Over each side door of a generator's housing, cooling air comes in through punched holes. Put something behind them that stops rain and breaks the straight path for engine noise, without choking the air.

The holes are 25 mm square, 18 across and 6 high, 30 apart. Together they cover 535 × 175. Take the middle of that field, on the wall's inner face, as zero. The wall panel is 831 wide inside, and it is free from 173 below to 248 above. About 0.5 m³ of air a second passes. A sheet of sound-absorbing foam, 25 thick, will be glued to the inside of your part, facing the holes.

Water that gets in must leave by itself, to the outside. The part may be welded to the wall. 600 a year.

The air should turn upward: drops then fall back and the noise meets foam. So the hood is a box open at the top and toward the wall, folded from one sheet of 1.5 mm DC01, with a back, two sides and a floor. The edges of sides and floor are stitch-welded to the wall, and it is painted black.

It is 570 wide, which covers the holes. The floor's upper face is 87.5 below the middle, exactly level with the lowest holes' lower edge, so water can run out again. The top edge is at 121, 33 mm above the highest holes.

The floor must be tight. A corner relief that runs on past the bends leaves a slit between each of the floor's ends and the side, 1.5 mm wide and 1.5 mm high, over the full depth of 190, and water drips through it into the housing. So the relief ends at the bends, and from there floor and sides meet. Before painting, both corners are welded shut over their whole length, the relief included, and the floor's edge is sealed to the wall between the stitches with a seam sealer that takes paint.

Depth decides the air's way. At 190 deep, less sheet and foam, the mouth is 163.5 × 567 mm = 0.093 m². The holes have 108 × 625 mm² = 0.068 m², so the hood isn't the bottleneck, and the air turns up at under 6 m/s.

CAD program (CadQuery, mm):

```python
"""Header hood. Open at the top; its three flanges are stitch-welded to the wall.

y is up and z runs toward the wall. The origin is on the back's outer face, 190 from the wall and 16 above the middle of the holes.
"""

import cadquery as cq

HEADER_HOOD_D = 190
HOOD_T = 1.5  # also the inside radius of its bends
HEADER_HOOD = (570, 210)

size = HEADER_HOOD
depth = HEADER_HOOD_D
t = HOOD_T
x, y = size[0] / 2, size[1] / 2
bend = 2 * t  # outside radius; the corners are relieved by as much, but only at the bends
weld = 2  # fills that relief

# A sheet on z = 0 with its bottom flange folded up
hood = (
    cq.Workplane("YZ")
    .moveTo(y, 0)
    .lineTo(-y + bend, 0)
    .tangentArcPoint((-y, bend), relative=False)
    .lineTo(-y, depth)
    .lineTo(-y + t, depth)
    .lineTo(-y + t, bend)
    .tangentArcPoint((-y + bend, t), relative=False)
    .lineTo(y, t)
    .close()
    .extrude(x - bend, both=True)
)

# Left and right flanges
right = (
    cq.Workplane("XZ", origin=(0, y, 0))
    .moveTo(x - bend - t, 0)
    .lineTo(x - bend, 0)
    .tangentArcPoint((x, bend), relative=False)
    .lineTo(x, depth)
    .lineTo(x - t, depth)
    .lineTo(x - t, bend)
    .tangentArcPoint((x - bend, t), relative=False)
    .lineTo(x - bend - t, t)
    .close()
    .extrude(2 * y - bend)
)
hood = hood.union(right).union(right.mirror("YZ"))

# Past the bends floor and sides meet; both corners are welded shut, so that no water drips through
corner = (
    cq.Workplane("XY", origin=(0, 0, bend))
    .moveTo(x - bend, -y)
    .lineTo(x, -y)
    .lineTo(x, -y + bend)
    .lineTo(x - t, -y + bend)
    .lineTo(x - t, -y + t)
    .lineTo(x - bend, -y + t)
    .close()
    .extrude(depth - bend)
)
plug = cq.Workplane("XY", origin=(x - bend + weld / 2, -y + bend - weld / 2, bend - weld / 2)).box(weld, weld, weld)
corner = corner.union(plug)
hood = hood.union(corner).union(corner.mirror("YZ"))

result = hood
```
